This is the output shaft of a servo, 50,000 a year: an 11-tooth pinion, module 0.5, 25° and profile shift +0.45, drives it 3:1 at 11.2 mm between axes, and it turns a standard horn with 1.43 N m and 143 N of side pull. Heights start at the foot of the lower bearing, 6 × 10 × 3 mm, whose inner ring sits on a fixed post; the pinion spans 1.3 to 6.7 mm, a 15.3 mm wheel above it spans 6.7 to 9.7 mm on the pinion's axis, and a second such bearing, held from outside, starts at 10.2 mm. The horn (25 teeth, 5.9 mm, M3 screw) sits from 14.0 to 18.3 mm. A sensor shaft, 3 mm with a slit end and a flat leaving 2.24 mm, reaches up to 5.4 mm, and a 2 mm stop pin stands at 6.1 mm radius up to 9.5 mm.

Gear and shaft are one piece of 7075-T6, turned from bar, so no joint between them carries the full torque. The 33 teeth are 5 mm wide and hobbed, then hard anodised.

The lower bearing's outer ring presses into a pocket in the hub, which saves height. Above the teeth the shaft is 6.7 mm thick and passes the neighbouring wheel by 0.2 mm. Its journal is 5.99 mm, so the upper inner ring slides on.

The spline is milled with a pointed 90° end mill, which runs out into a 5.2 mm groove behind it. The groove is only 0.8 mm long, so a disc cutter or a hob would cut into the journal. That groove, round the M3 thread, is the weakest section: 1,432 / 24.6 = 58 MPa in torsion.

The sensor's slot is 2.2 mm wide, so a springy shaft end sits without play. It lies off the axis and fits one way only, with a funnel to find it. The stop pin's hole is drilled from above.

The part in build123d (millimetres):

```python
"""Output gear."""

import math
from typing import NamedTuple
from build123d import *

LEAD_IN = 0.3  # chamfer at seats and spigots
FINE_LEAD_IN = 0.15  # the same at the journal's end and the stop pin's hole
FIT = 0.05


class Teeth(NamedTuple):
    module: float
    count: int
    shift: float = 0.0
    backlash: float = 0.0
    pressure_angle: float = 20
    topping: float = 0.0  # turned off the tip diameter

    @property
    def tip_d(self):
        return self.module * (self.count + 2 + 2 * self.shift) - self.topping

    @property
    def root_d(self):
        return self.module * (self.count - 2.5 + 2 * self.shift)


SLOW_BACKLASH = 0.05
SLOW_PRESSURE_ANGLE = 25  # thick roots, since this mesh bears the stall
OUTPUT_WHEEL = Teeth(0.5, 33, -0.04, SLOW_BACKLASH, SLOW_PRESSURE_ANGLE, 0.06)
OUTPUT_WHEEL_Z, OUTPUT_WHEEL_T = 26.7, 5.0
BEARING_BORE, BEARING_D, BEARING_W = 6, 10, 3  # MR106ZZ
LOWER_BEARING_Z, UPPER_BEARING_Z = 25.4, 35.6
BEARING_FLOAT = 0.15  # over the collar, so that the case screws don't load the balls
METAL_PRESS = 0.006
RING_SLIP = 0.01
JOURNAL_D, POCKET_D = BEARING_BORE - RING_SLIP, BEARING_D - METAL_PRESS
HUB_D, COLLAR_D = 12.4, 6.7  # round the lower bearing, and under the upper
SPLINE_TEETH, SPLINE_D, SPLINE_ROOT_D, SPLINE_LAND = 25, 5.9, 5.3, 0.08  # the 25T V serration of standard servo horns
SPLINE_Z, TIP_Z, SPLINE_CHAMFER = 39.4, 43.7, 0.4
RUN_OUT_D = 5.2  # the spline's cutters run out into a groove behind it
HORN_THREAD, HORN_THREAD_L, HORN_DRILL, HORN_DRILL_L, HORN_SINK_D = 3, 5.5, 2.5, 7, 3.5  # M3 horn screw
RELIEF_D, RELIEF_H = 8.0, 0.3  # clears a bearing's inner ring
KEY_SLOT_L, KEY_SLOT_DEPTH, KEY_FUNNEL = 4.3, 2.6, 0.4  # lies off the axis, and takes the potentiometer's flatted shaft one way only
STOP_PIN_D = 2
STOP_PIN_R = 6.1
STOP_PIN_Z = 28.9
POT_SHAFT_D = 3.0
POT_FLAT_T = 2.24
POT_SQUEEZE = 0.04
KEY_SLOT_W, KEY_SLOT_Y = POT_FLAT_T - POT_SQUEEZE, (POT_FLAT_T - POT_SHAFT_D) / 2
ON_BASE = (Align.CENTER, Align.CENTER, Align.MIN)
ON_TOP = (Align.CENTER, Align.CENTER, Align.MAX)


def level(z):
    return Plane.XY.offset(z)


def polar(radius, angle):
    return radius * math.cos(angle), radius * math.sin(angle)


def half_tooth(teeth, radius):
    """Half the angle that an involute tooth takes up at that radius."""
    pitch_d, pressure = teeth.module * teeth.count, math.radians(teeth.pressure_angle)
    thickness = teeth.module * (math.pi / 2 + 2 * teeth.shift * math.tan(pressure)) - teeth.backlash
    there = math.acos(min(1, pitch_d / 2 * math.cos(pressure) / radius))
    return thickness / pitch_d + (math.tan(pressure) - pressure) - (math.tan(there) - there)


def toothed(teeth, z=0):
    """A ring of involute teeth, one of them on +X."""
    tip, root, pitch = teeth.tip_d / 2, teeth.root_d / 2, 2 * math.pi / teeth.count
    foot = max(root, teeth.module * teeth.count / 2 * math.cos(math.radians(teeth.pressure_angle)))
    with BuildLine() as tooth:
        for side in (-1, 1):
            ThreePointArc([polar(r, side * half_tooth(teeth, r)) for r in (foot, (foot + tip) / 2, tip)])
            if foot > root:
                Line([polar(r, side * half_tooth(teeth, r)) for r in (root, foot)])
        ThreePointArc([polar(tip, k * half_tooth(teeth, tip)) for k in (-1, 0, 1)])
        ThreePointArc([polar(root, a) for a in (half_tooth(teeth, root), pitch / 2, pitch - half_tooth(teeth, root))])
    with BuildSketch(level(z)) as outline:
        make_face([edge.rotate(Axis.Z, k * 360 / teeth.count) for k in range(teeth.count) for edge in tooth.edges()])
    return outline.sketch


def spline_corners():
    """The corners of the serration, one tooth on +Y."""
    pitch, tip, root = 2 * math.pi / SPLINE_TEETH, SPLINE_LAND / SPLINE_D, SPLINE_LAND / SPLINE_ROOT_D
    tooth = [(SPLINE_ROOT_D / 2, root - pitch / 2), (SPLINE_D / 2, -tip), (SPLINE_D / 2, tip), (SPLINE_ROOT_D / 2, pitch / 2 - root)]
    return [polar(r, a + math.pi / 2 + k * pitch) for k in range(SPLINE_TEETH) for r, a in tooth]


def turned(*corners):
    """The half section of a round piece, from (radius, z) corners."""
    with BuildSketch(Plane.XZ) as section:
        Polygon(*corners, align=None)
    return section.sketch


def seat(d, mouth, floor, lead_in):
    """The half section of a round seat with a chamfered mouth."""
    way = math.copysign(1, floor - mouth)
    return turned((0, mouth), (d / 2 + lead_in, mouth), (d / 2, mouth + way * lead_in), (d / 2, floor), (0, floor))


def at_x(x):
    return Axis((x, 0, 0), (0, 0, 1))


WHEEL_FOOT = OUTPUT_WHEEL_Z - LOWER_BEARING_Z
WHEEL_TOP = WHEEL_FOOT + OUTPUT_WHEEL_T
KEY_MOUTH, STOP_PIN_FOOT = BEARING_W + RELIEF_H, STOP_PIN_Z - LOWER_BEARING_Z
COLLAR_TOP, JOURNAL_TOP = UPPER_BEARING_Z - BEARING_FLOAT - LOWER_BEARING_Z, UPPER_BEARING_Z + BEARING_W - LOWER_BEARING_Z
SPLINE_FOOT, SPLINE_TOP = SPLINE_Z - LOWER_BEARING_Z, TIP_Z - LOWER_BEARING_Z

with BuildPart() as gear:
    extrude(toothed(OUTPUT_WHEEL, WHEEL_FOOT), OUTPUT_WHEEL_T)
    revolve(turned((0, 0), (HUB_D / 2, 0), (HUB_D / 2, WHEEL_TOP), (COLLAR_D / 2, WHEEL_TOP), (COLLAR_D / 2, COLLAR_TOP), (JOURNAL_D / 2, COLLAR_TOP),
                   (JOURNAL_D / 2, JOURNAL_TOP - LEAD_IN), (JOURNAL_D / 2 - FINE_LEAD_IN, JOURNAL_TOP), (RUN_OUT_D / 2, JOURNAL_TOP), (RUN_OUT_D / 2, SPLINE_FOOT), (0, SPLINE_FOOT)))
    with BuildSketch(level(SPLINE_FOOT)):
        Polygon(*spline_corners(), align=None)
    extrude(amount=SPLINE_TOP - SPLINE_FOOT)
    rim = SPLINE_D / 2 - SPLINE_CHAMFER
    revolve(turned((rim, SPLINE_TOP), (rim + 1, SPLINE_TOP - 1), (rim + 1, SPLINE_TOP)), mode=Mode.SUBTRACT)

    # Thread for the horn screw
    revolve(seat(HORN_THREAD, SPLINE_TOP, SPLINE_TOP - HORN_THREAD_L, (HORN_SINK_D - HORN_THREAD) / 2), mode=Mode.SUBTRACT)
    with Locations((0, 0, SPLINE_TOP)):
        Cylinder(HORN_DRILL / 2, HORN_DRILL_L, align=ON_TOP, mode=Mode.SUBTRACT)

    # Pocket for the lower bearing, funnelled slot for the potentiometer, and hole for the stop pin
    revolve(seat(POCKET_D, 0, BEARING_W, LEAD_IN), mode=Mode.SUBTRACT)
    Cylinder(RELIEF_D / 2, KEY_MOUTH, align=ON_BASE, mode=Mode.SUBTRACT)
    with BuildSketch(level(KEY_MOUTH)):
        with Locations((0, KEY_SLOT_Y)):
            SlotOverall(KEY_SLOT_L, KEY_SLOT_W)
    extrude(amount=KEY_SLOT_DEPTH, mode=Mode.SUBTRACT)
    chamfer(gear.faces().filter_by(Plane.XY).filter_by_position(Axis.Z, KEY_MOUTH - FIT, KEY_MOUTH + FIT)[0].inner_wires()[0].edges(), KEY_FUNNEL)
    revolve(Pos(STOP_PIN_R, 0) * seat(STOP_PIN_D, WHEEL_TOP, STOP_PIN_FOOT, FINE_LEAD_IN), at_x(STOP_PIN_R), mode=Mode.SUBTRACT)

result = gear.part
```
